This is the rigid core of a robot vacuum's drive wheel, with a soft tyre 70 mm across, 20 mm wide and 62 mm inside bonded round it. Taking the end face of the arm's bearing collar as datum, the tyre's middle lies 4 mm beyond it; the axle stands out 7 mm as a 5 mm hexagon, ends in an M3 thread for a screw with a 7 mm washer, and its bearing's inner ring, 8.2 mm across, lies flush with the datum. The collar is 17 mm across and runs back 9 mm to the arm's case; the wheel presses the floor with 9 N, sees up to 0.8 N m when it stalls, meets hair and wet floors, and is needed 200,000 times a year.

Nylon is tough enough for kerb-like knocks from door sills, and it stands the heat of having the tyre moulded over it. The core is moulded too, parted in the middle of the rim, so the rim thins from 2 mm there to about 1.6 mm at its edges.

A 2 mm web sits at the tyre's middle. The dish on the arm's side lets the collar reach 6 mm into the wheel, which makes a longer way for hair to the bearing and keeps the load close to it. Six ribs, 1.4 mm thick, stiffen the other side.

The hub fills the hexagon's 7 mm. In a stall the axle presses each flat on a strip about 1 mm wide beside a corner, whose middle is 1.44 - 0.5 = 0.94 mm from the flat's middle. That puts about 800 / 0.94 / 6 = 142 N on each corner, some 24 MPa over 6 mm by 1 mm; damp nylon yields at about 40 MPa, so the hexagon holds. Toward the bearing the hub narrows to 8.2 mm, so it touches only the inner ring. A chamfer leads the hexagon in.

The model, in CadQuery:

```python
"""Wheel. z = 0 is the face of the arm's case; the collar's end face, the datum, is at z = -9, and the wheel lies toward -z."""

import math
import cadquery as cq

DRAFT = 0.5
STEEP = 1.2
WALL = 2
RIB = 1.4
BLEND = WALL / 2
ENTRY = 0.7
AXLE_HEX = 5
COLLAR_Z = -9
AXLE_END = -16
BEARING_RING = 8
WHEEL_W = 20
TRACK = 236
RIM_D = 62
SEAT_X = 131
WHEEL_MID = TRACK / 2 - SEAT_X


def level(z):
    return cq.Workplane("XY", origin=(0, 0, z))


half = WHEEL_W / 2
slope = math.tan(math.radians(STEEP))
outer = RIM_D / 2
inner = outer - WALL

# rim and web, with the rim's walls thinning toward both ends
wheel = (
    cq.Workplane("XZ")
    .polyline([
        (0, WHEEL_MID - 1),
        (inner + slope, WHEEL_MID - 1),
        (inner + half * slope, WHEEL_MID - half),
        (outer - half * slope, WHEEL_MID - half),
        (outer, WHEEL_MID),
        (outer - half * slope, WHEEL_MID + half),
        (inner + half * slope, WHEEL_MID + half),
        (inner + slope, WHEEL_MID + 1),
        (0, WHEEL_MID + 1),
    ])
    .close()
    .revolve(360, (0, 0), (0, 1))
)
# the inside corners in which the rim stands on the web
wheel = wheel.edges(cq.selectors.RadiusNthSelector(0)).fillet(BLEND)

# ribs
rib_start, rib_end = 7, RIM_D / 2 - 1
ribs = (
    level(WHEEL_MID - 1)
    .polarArray((rib_start + rib_end) / 2, 0, 360, 6)
    .rect(rib_end - rib_start, RIB)
    .extrude(-(half - 3), taper=DRAFT)
)
wheel = wheel.union(ribs)

# hub and collar
wheel = wheel.union(level(AXLE_END).circle(5).extrude(WHEEL_MID + 1 - AXLE_END))
wheel = wheel.union(
    level(WHEEL_MID + 1).circle((BEARING_RING + 0.2) / 2).extrude(COLLAR_Z - WHEEL_MID - 1)
)

# hexagonal axle hole and its lead-in
wheel = wheel.cut(
    level(AXLE_END)
    .polygon(6, (AXLE_HEX + 0.05) / math.cos(math.pi / 6))
    .extrude(COLLAR_Z - AXLE_END)
)
wheel = wheel.cut(
    level(COLLAR_Z).circle(AXLE_HEX / 2 + ENTRY).extrude(-(ENTRY + 0.1), taper=45)
)

result = wheel
```
